We need 5,000 right wing panels a year for a 1.5 kg hand-launched flying wing that lands on gravel. In a pull-up the panel carries 45 N, centred 265 mm from the aircraft's centre plane. Measured out from that plane (x), aft from the nose (y) and up from the belly (z), it runs from a 2 mm root rib at x = 70 to a tip plate that covers it beyond x = 487. Its leading edge goes from y = 284 to 238 and its trailing edge from 564 to 398. It houses a 9 mm spar sleeve, 228 mm long, at y = 340, z = 68; a 4 mm pin reaching x = 138 at y = 426, z = 54; a latch 20 wide and 7 high, reaching x = 102 at y = 400, z = 45 to 52; and a 22.8 x 12.2 mm servo. It also houses a 3 mm stiffener rod from (230, 319, 60) to (470, 276, 68), and the servo's plug, 7.8 wide and 2.5 high, which reaches from x = 64 to 78 at y = 372, z = 56. Two fences, 52 mm long and 1.5 mm thick, sit 4 mm deep in the top and run aft from (100, 334) and (150, 376). The elevon hinges 4 mm above the lower skin, from (182, 463) to (439, 377) on four 2.5 mm shanks that reach 17 mm ahead of the axis. Its horn hangs 17 mm down.

The panel has to be light, tough and clean on top. I mould it in dense EPP, which stands gravel and holds hard fittings. Solid, its 1.6 L would weigh about 240 g at 150 g/L, so it is cored from below. That leaves a 5 mm upper skin, 5 mm ribs at x = 232, 303 and 392, and thicker walls along sleeve and pin. A 4 mm land round the cells seats a foam cover.

The section is about 12% thick and reflexed, since there is no tail to trim it. Sleeve, pin, latch, servo and lead all drop into grooves and pockets that open downward, so the lower mould half forms them without slides.

A skid beside the horn reaches 24 mm down, about 7 mm lower than the horn, and meets the ground first. The hinge holes, 2.6 mm wide and ending 18 mm ahead of the axis, lie across the mould's opening direction and are drilled afterwards.

CAD program (CadQuery, mm):

```python
"""Right wing. It is drawn as a left wing and mirrored at the end, so the finished part lies at negative x, with its tip end at x = -491.
y runs aft from the nose and z up from the belly. Round the elevon, u runs outward along the hinge line from its inner end, v aft of it and w up from 0.5 mm above the lower skin there, so the hinge's axis lies at w = 3.4."""

import math
import cadquery as cq

DRAFT = 2  # on the walls of the foam mouldings
SHUT_OFF = 3  # on openings, where the mould's halves meet
GLUE = 0.1  # bond line in a pocket or slot
GATE_ROOM = 0.6  # in a pocket, for what is left of a moulding's gate
PLY = 2  # plywood frame and root ribs
HALF_SPAN, ROOT_X = 500, 70
WING = [(72, 283.6, 61, 568, 51.5), (491, 237.5, 69.3, 397.5, 66.6)]
AIRFOIL = [(0, 0, 0), (0.5, 1.3, -1), (2, 2.8, -1.9), (5, 4.6, -2.7), (10, 6.3, -3.3), (20, 7.8, -3.9), (30, 7.7, -4.2), (40, 6.6, -4.2),
           (50, 5, -4.1), (62, 3.1, -3.8), (76, 1.2, -2.9), (88, 0.2, -1.5), (100, 0, 0)]  # per cent of chord: place, top, bottom
TRAILING_EDGE = 3.2
KINK_X, ROOT_TRAIL = 112, 565  # the trailing edge turns forward of the propeller
FENCE_L = 52
FENCE_T = 1.5
FENCE_ROOT = 4
FENCES = [(100, 334), (150, 376)]  # x, y of the front
WING_RING, RING_D, RING_W, RING_DEPTH = (432, 300), 12, 1.4, 0.6  # moulded ring near each tip
JOINER_Y = 340
JOINER_Z = 68
SLEEVE_D = 9
SLEEVE_L = 228.4
SKIN, LAND, RIB = 5, 4, 5  # upper skin and cover, the cover's seat, ribs
COVER_AT, COVER_TIP, COVER_V, COVER_LOBE = 5, 482, -21, (-8, 6)  # its front in per cent of chord, its outer end, its rear edge from the hinge; u and v beside the elevon
WING_RIBS = (232, 303, 392)
PIN_D, PIN_X, PIN_Y, PIN_Z = 4, (38, 138), 426, 54
STIFFENER_D, STIFFENER_X, STIFFENER_AT = 3, (230, 470), 22
LEAD_Y, LEAD_Z, PLUG_IN = 372, 56, 6  # the servo's plug stands so far out of the root, and mates as the wing slides home
LATCH_Y = 400
LATCH_Z = 45
LATCH_W = 20
LATCH_H = 7
LATCH_L = 32
HINGE_AT, ELEVON_X, HINGE_TILT = 76, (182, 439), 3  # per cent of chord; x of its ends; rise of the lower skin there
HINGE_GAP = 2
HINGE_U = (12, 78, 165, 252)
HINGE_W = 3.4
POINT_HOLE = (2.6, 18)  # diameter, depth from the hinge
HORN_U = 60
SERVO_V = -55
SERVO_W = 7
SERVO_ISLAND = (18, 104, -78)  # u from and to, and v of the front of the solid foam round servo and skid
SKID_PLAN = [(-6, -82), (16, -82), (16, -11), (2, -7), (-6, -31)]  # x, y from the horn's root: it meets the ground before the linkage does
SKID_SIDE, SKID_DRAFT = [(-90, 8), (-90, 2), (-36, -24), (-12, -24), (0, -12), (0, 8)], 8  # y, z
ROD_STEP = 7
SERVO_L = 22.8
SERVO_T = 12.2
SERVO_EARS = 32.3
SERVO_DOWN = 15.9
SERVO_AXIS = 6.1
ARM_T = 1.5
ARM_TOP = 16.7
PLUG = (2.5, 14, 7.8)


def eased(rows, at):
    """The row at that place, on curves that pass through the given rows and never overshoot them."""
    rates = [[(v - u) / (b[0] - a[0]) for u, v in zip(a, b)] for a, b in zip(rows, rows[1:])]
    slopes = [rates[0], *([2 * p * q / (p + q) if p * q > 0 else 0 for p, q in zip(a, b)] for a, b in zip(rates, rates[1:])), rates[-1]]
    k = min(max(sum(r[0] <= at for r in rows) - 1, 0), len(rows) - 2)
    h = rows[k + 1][0] - rows[k][0]
    t = (at - rows[k][0]) / h
    return [(1 + 2 * t) * (1 - t) ** 2 * a + t * (1 - t) ** 2 * h * p + t * t * (3 - 2 * t) * b + t * t * (t - 1) * h * q
            for a, b, p, q in zip(rows[k], rows[k + 1], slopes[k], slopes[k + 1])]


def oblong(u0, u1, v0, v1):
    return [(u0, v0), (u1, v0), (u1, v1), (u0, v1)]


def drafted(points, plane, depth, draft):
    """A prism on that counterclockwise outline, which narrows by the draft (or widens, if it is negative)."""
    foot = cq.Wire.makePolygon(points, close=True)
    end = foot.offset2D(-depth * math.tan(math.radians(draft)), "intersection")[0].moved(cq.Location((0, 0, depth)))
    return cq.Solid.makeLoft([foot, end], True).moved(plane.location)


def along(start, end, up=(0, 0, 1)):
    """A frame at start, with x toward end and z as near to up as can be."""
    way = (cq.Vector(end) - cq.Vector(start)).normalized()
    return cq.Plane(start, way, cq.Vector(up) - way * way.dot(cq.Vector(up)))


def groove(d, start, end, depth):
    """A round-bottomed groove for a rod, open downward."""
    r, frame = d / 2 + GLUE / 2, along(start, end)
    mouth = r + depth * math.tan(math.radians(SHUT_OFF))
    return (
        cq.Workplane(cq.Plane(start, frame.yDir, frame.xDir))
        .moveTo(-r, 0)
        .threePointArc((0, r), (r, 0))
        .lineTo(mouth, -depth)
        .lineTo(-mouth, -depth)
        .close()
        .extrude((cq.Vector(end) - cq.Vector(start)).Length)
    )


def wing_row(x):
    return [a + (b - a) * (x - WING[0][0]) / (WING[1][0] - WING[0][0]) for a, b in zip(*WING)]


def wing_point(x, percent, side):
    """A point of the section at x: side 1 on top, -1 below, 0 on the chord."""
    _, y0, z0, y1, z1 = wing_row(x)
    _, top, bottom = eased([(math.sqrt(s), a, b) for s, a, b in AIRFOIL], math.sqrt(percent))
    s = percent / 100
    height = {1: top, 0: 0, -1: bottom}[side] * (y1 - y0) / 100 + side * s * TRAILING_EDGE / 2
    return cq.Vector(x, y0 + s * (y1 - y0), z0 + s * (z1 - z0) + height)


def wing_skin_at(x, y, side):
    _, y0, _, y1, _ = wing_row(x)
    return wing_point(x, 100 * (y - y0) / (y1 - y0), side)


def foil(x):
    places = [(s, 1) for s, *_ in AIRFOIL[::-1]] + [(s, -1) for s, *_ in AIRFOIL[1:]]
    curve = cq.Edge.makeSpline([wing_point(x, s, side) for s, side in places], parameters=[10 - side * math.sqrt(s) for s, side in places])
    return cq.Wire.assembleEdges([curve, cq.Edge.makeLine(curve.endPoint(), curve.startPoint())])


def below_skin(side, rise):
    """All that lies below the wing's upper (1) or lower (-1) skin, once that is raised by rise."""
    places, wires = [s for s, *_ in AIRFOIL[2:-1]], []
    for x in (20, HALF_SPAN + 40):
        curve = cq.Edge.makeSpline([wing_point(x, s, side) + cq.Vector(0, 0, rise) for s in places], parameters=[math.sqrt(s) for s in places])
        first, last = curve.startPoint(), curve.endPoint()
        front, rear = first - cq.Vector(0, 150, 0), last + cq.Vector(0, 250, 0)
        rest = cq.Wire.makePolygon([last, rear, (x, rear.y, -20), (x, front.y, -20), front, first])
        wires.append(cq.Wire.assembleEdges([curve, *rest.Edges()]))
    return cq.Solid.makeLoft(wires, True)


def root_trim():
    """What lies behind the trailing edge between the root and the kink."""
    kink, root = wing_point(KINK_X, 100, 0), cq.Vector(ROOT_X, ROOT_TRAIL, 0)
    a, b = root + (root - kink) * 0.2, kink + (kink - root) * 0.2
    return cq.Workplane("XY", origin=(0, 0, 30)).polyline([(a.x, a.y), (b.x, b.y), (b.x, a.y + 20), (a.x, a.y + 20)]).close().extrude(50)


HINGE_ENDS = [wing_point(x, HINGE_AT, -1) + cq.Vector(0, 0, 0.5) for x in ELEVON_X]
ELEVON_L = (HINGE_ENDS[1] - HINGE_ENDS[0]).Length
HINGE = along(*HINGE_ENDS, up=(0, -math.sin(math.radians(HINGE_TILT)), math.cos(math.radians(HINGE_TILT))))
on_hinge = lambda u, v, w: HINGE.toWorldCoords((u, v, w))
SERVO_U = HORN_U - ROD_STEP / 2 - ARM_TOP + ARM_T / 2
SERVO = cq.Plane(on_hinge(SERVO_U, SERVO_V, SERVO_W), HINGE.yDir * -1, HINGE.xDir)
WING_FENCES = [along(wing_skin_at(x, y, 1), wing_skin_at(x, y + FENCE_L, 1), (1, 0, 0)) for x, y in FENCES]
STIFFENER_ENDS = [wing_point(x, STIFFENER_AT, -1) + cq.Vector(0, 0, SKIN + 2) for x in STIFFENER_X]


def fence_slot(frame):
    return (
        cq.Workplane(frame)
        .moveTo(FENCE_L / 2, (10 - FENCE_ROOT) / 2)
        .rect(FENCE_L + 2 * GLUE, 10 + FENCE_ROOT)
        .extrude((FENCE_T + GLUE) / 2, both=True)
    )


def elevon_cutout():
    floor = cq.Plane(on_hinge(0, 0, -2), HINGE.xDir, HINGE.zDir)
    return drafted(oblong(0, ELEVON_L, 0.2 - HINGE_GAP / 2, 90), floor, 25, -2 * SHUT_OFF)


def hinge_holes():
    """Drilled after moulding."""
    return (
        cq.Workplane(cq.Plane(on_hinge(0, 0, HINGE_W), HINGE.xDir, HINGE.yDir * -1))
        .pushPoints([(u, 0) for u in HINGE_U])
        .circle(POINT_HOLE[0] / 2)
        .extrude(POINT_HOLE[1])
    )


def servo_pocket():
    """Room for the case, its lugs, its lead and the swing of arm and pushrod."""
    front, rear, ear = SERVO_AXIS + 0.2, SERVO_AXIS - SERVO_L - 0.2, (SERVO_EARS - SERVO_L) / 2
    shape = [(-SERVO_DOWN - 0.2, rear), (-0.3, rear), (-0.3, rear - ear), (2.8, rear - ear), (2.8, rear), (ARM_TOP + 5.5, rear), (ARM_TOP + 5.5, 14.5),
             (8.5, 14.5), (8.5, front), (2.8, front), (2.8, front + ear), (-0.3, front + ear), (-0.3, front), (-7, front), (-7, 14.5), (-SERVO_DOWN - 0.2, 14.5)]
    roof = cq.Plane(on_hinge(0, 0, SERVO_W + SERVO_T / 2), HINGE.xDir, HINGE.zDir * -1)
    return drafted([(SERVO_U + z, x - SERVO_V) for z, x in shape], roof, 18, -4)


ROOT_PLUG = cq.Vector(ROOT_X - PLUG_IN, LEAD_Y, LEAD_Z)
LEAD_WAY = [ROOT_PLUG + cq.Vector(PLUG[1] - 1, 0, 0), SERVO.toWorldCoords((11.5, 0, -SERVO_DOWN + 1))]


def cover_prism(inset):
    """The spar cover's outline, with notches round the servo's island and the latch. It narrows upward by the draft."""
    x, (u0, u1, v), latch_x, latch_half = ROOT_X - 10, SERVO_ISLAND, ROOT_X + LATCH_L + LAND, LATCH_W / 2 + LAND
    rear_at = lambda x, v: on_hinge((x - on_hinge(0, v, 0).x) / HINGE.xDir.x, v, 0)
    corners = [wing_point(x, COVER_AT, 0), wing_point(COVER_TIP, COVER_AT, 0), rear_at(COVER_TIP, COVER_V),
               on_hinge(u1, COVER_V, 0), on_hinge(u1, v, 0), on_hinge(u0, v, 0), on_hinge(u0, COVER_V, 0),
               on_hinge(COVER_LOBE[0], COVER_V, 0), on_hinge(*COVER_LOBE, 0), rear_at(x, COVER_LOBE[1])]
    plan = cq.Wire.makePolygon(
        [*((p.x, p.y) for p in corners), (x, LATCH_Y + latch_half), (latch_x, LATCH_Y + latch_half), (latch_x, LATCH_Y - latch_half), (x, LATCH_Y - latch_half)],
        close=True,
    )
    return cq.Solid.makeLoft(
        [plan.offset2D(-inset - (z - 38) * math.tan(math.radians(DRAFT)), "intersection")[0].moved(cq.Location((0, 0, z))) for z in (40, 90)], True
    )


def wing_cores():
    """The cover's seat, and the cells between the ribs above it."""
    root, (inner_x, _), (outer_x, _) = ROOT_X + PLY, *FENCES
    rib = lambda x0, y0, x1, y1, width: drafted(oblong(0, math.hypot(x1 - x0, y1 - y0), -width / 2, width / 2), along((x0, y0, 38), (x1, y1, 38)), 56, -1)
    (x0, y0, _), (x1, y1, _) = [p.toTuple() for p in STIFFENER_ENDS]
    recess = cq.Workplane(obj=cover_prism(0)).intersect(below_skin(-1, SKIN))
    cells = cq.Workplane(obj=cover_prism(LAND))
    for wall in (rib(root - 10, 250, root - 10, 520, 2 * (RIB + 10)), *(rib(x, 220, x, 480, RIB) for x in WING_RIBS),
                 rib(inner_x, JOINER_Y - 12, inner_x, LATCH_Y, RIB + FENCE_T), rib(outer_x, 250, outer_x, 520, RIB + FENCE_T),
                 rib(root, JOINER_Y, root + SLEEVE_L + RIB, JOINER_Y, SLEEVE_D + 2 * LAND), rib(root, PIN_Y, outer_x, PIN_Y, PIN_D + 2 * LAND - 1),
                 rib(root, LEAD_Y + 4, inner_x, LEAD_Y + 4, 24), rib(root, LATCH_Y + 15, root + LATCH_L + LAND + 1, LATCH_Y + 15, 16),
                 rib(x0 - RIB, y0 + 1, x1 + 2 * RIB, y1 - 2, STIFFENER_D + 2 * LAND - 2)):
        cells = cells.cut(wall)
    return [recess, cells.intersect(below_skin(1, -SKIN))]


def wing_underside():
    """All that the lower half of the mould forms in the wing."""
    root, down = ROOT_X + PLY, lambda z: cq.Plane((0, 0, z), (1, 0, 0), (0, 0, -1))
    pocket = lambda x1, y, width, roof: drafted(oblong(ROOT_X - 12, x1, -y - width / 2, -y + width / 2), down(roof), roof - 35, -SHUT_OFF)
    return [*wing_cores(), servo_pocket(),
            groove(SLEEVE_D, (ROOT_X - 12, JOINER_Y, JOINER_Z), (root + SLEEVE_L + GLUE, JOINER_Y, JOINER_Z), 22),
            groove(PIN_D, (ROOT_X - 12, PIN_Y, PIN_Z), (PIN_X[1] + GLUE, PIN_Y, PIN_Z), 12),
            groove(STIFFENER_D, *STIFFENER_ENDS, 5),
            pocket(ROOT_PLUG.x + PLUG[1], LEAD_Y, PLUG[2] + GLUE, LEAD_Z + PLUG[0] / 2),  # its end takes the push of mating
            groove(5, *LEAD_WAY, 14),
            pocket(ROOT_X + LATCH_L, LATCH_Y, LATCH_W, LATCH_Z + LATCH_H),  # the latch stops on its end
            pocket(ROOT_X + LATCH_L + GATE_ROOM, LATCH_Y, 6, LATCH_Z + LATCH_H - 2)]


def wing_outside():
    """The left wing with its skid, and all that the upper half of the mould forms."""
    skin = cq.Solid.makeLoft([foil(row[0]) for row in WING], True)
    horn, ring = on_hinge(HORN_U, 0, 0), wing_skin_at(*WING_RING, 1)
    skid_top = cq.Plane(horn + cq.Vector(0, 0, 3), (1, 0, 0), (0, 0, -1))
    skid = (
        cq.Workplane("YZ", origin=(horn - cq.Vector(20, 0, 0)).toTuple())
        .polyline(SKID_SIDE)
        .close()
        .extrude(50)
        .edges("|X")
        .fillet(3)
        .intersect(drafted([(x, -y) for x, y in SKID_PLAN[::-1]], skid_top, 29, SKID_DRAFT))
    )
    normal = max(skin.Faces(), key=lambda f: f.Area()).normalAt(ring)
    foot, flare = ring - normal * RING_DEPTH, 2 * math.tan(math.radians(15))
    mark = cq.Workplane(obj=cq.Solid.makeCone(RING_D / 2, RING_D / 2 + flare, 2, foot, normal)).cut(
        cq.Solid.makeCone(RING_D / 2 - RING_W, RING_D / 2 - RING_W - flare, 2, foot, normal)
    )
    wing = cq.Workplane(obj=skin).union(skid).cut(root_trim()).cut(elevon_cutout()).cut(mark)
    for frame in WING_FENCES:
        wing = wing.cut(fence_slot(frame))
    return wing


def wing_panel():
    wing = wing_outside()
    for room in wing_underside():
        wing = wing.cut(room)
    return wing.cut(hinge_holes())


result = wing_panel().mirror("YZ")
```
